A tiny motor drives a toy's propeller through one pair of spur gears. This is the motor's gear.

- Motor shaft: 1.0 mm steel, 4.8 mm long from the motor's face.
- Mating gear: acetal, 40 teeth, module 0.3, 20° pressure angle, profile shift -0.25, addendum 1.1 and dedendum 1.45 modules. Its axis is 7.95 mm away.
- The gear's teeth lie 1.9 to 3.9 mm from the motor's face and float 0.25 mm either way.
- Keep at least 1 mm from the motor's face.
- Torque is 0.88 mN m at 41,000 rpm, and 2 mN m when the propeller jams.
- No lubrication after assembly, and no separate fastener.
- 300,000 a year.

The centre distance fixes the count: 2 x 7.95 / 0.3 = 53 teeth in all, less 40, leaves 13. At 20° a plain gear with fewer than 17 teeth is undercut. A shift of (17 - 13) / 17 = 0.24 avoids it, so I take +0.25, which also matches the gear's -0.25 at this distance.

It is moulded in PA6, which runs well against acetal and has some give under a jam: 2 mN m at 1.95 mm is about 1 N on a tooth.

The bore is 0.96 mm. Pressing it on the shaft stretches it by 4%, which nylon stands, and there is 1.1 mm of wall between bore and tooth root. A chamfer at one end starts the press.

A length of 3.3 mm covers the gear's 2 mm face over all of its float.

The part in CadQuery (millimetres):

```python
"""Pinion. z = 0 is the end away from the motor, 4.5 mm from its face; the chamfered end, z = 3.3, lies 1.2 mm from it."""

import math
import cadquery as cq

LEAD_IN = 0.3
MOTOR_SHAFT_D = 1
PINION_PRESS = 0.04
MODULE = 0.3
PINION_TEETH = 13
SHIFT = 0.25
BACKLASH = 0.06
DEDENDUM = 1.45
PINION_W = 3.3


def polar(radius, angle):
    return radius * math.cos(math.radians(angle)), radius * math.sin(math.radians(angle))


def gear_outline(teeth, shift, addendum=1):
    """Involute spur teeth of 20 degrees, with a tooth on +x."""
    pitch_r, pressure = MODULE * teeth / 2, math.radians(20)
    base, tip, root = pitch_r * math.cos(pressure), pitch_r + MODULE * (addendum + shift), pitch_r - MODULE * (DEDENDUM - shift)
    thick = MODULE * (math.pi / 2 + 2 * shift * math.tan(pressure)) - BACKLASH / 2
    involute = lambda a: math.tan(a) - a
    half = lambda r: math.degrees(thick / 2 / pitch_r + involute(pressure) - involute(math.acos(min(base / r, 1))))
    radii = [root + (tip - root) * k / 4 for k in range(5)]
    outline = cq.Workplane("XY").moveTo(*polar(root, -half(root)))
    for k in range(teeth):
        middle, following = 360 * k / teeth, 360 * (k + 1) / teeth
        outline = (
            outline
            .spline([polar(r, middle - half(r)) for r in radii[1:]], includeCurrent=True)
            .threePointArc(polar(tip, middle), polar(tip, middle + half(tip)))
            .spline([polar(r, middle + half(r)) for r in radii[-2::-1]], includeCurrent=True)
            .threePointArc(polar(root, (middle + following) / 2), polar(root, following - half(root)))
        )
    return outline.close()


bore = MOTOR_SHAFT_D - PINION_PRESS
result = (
    gear_outline(PINION_TEETH, SHIFT)
    .extrude(PINION_W)
    .faces(">Z")
    .workplane(origin=(0, 0, PINION_W))
    .cskHole(bore, bore + 2 * LEAD_IN, 90)
)
```
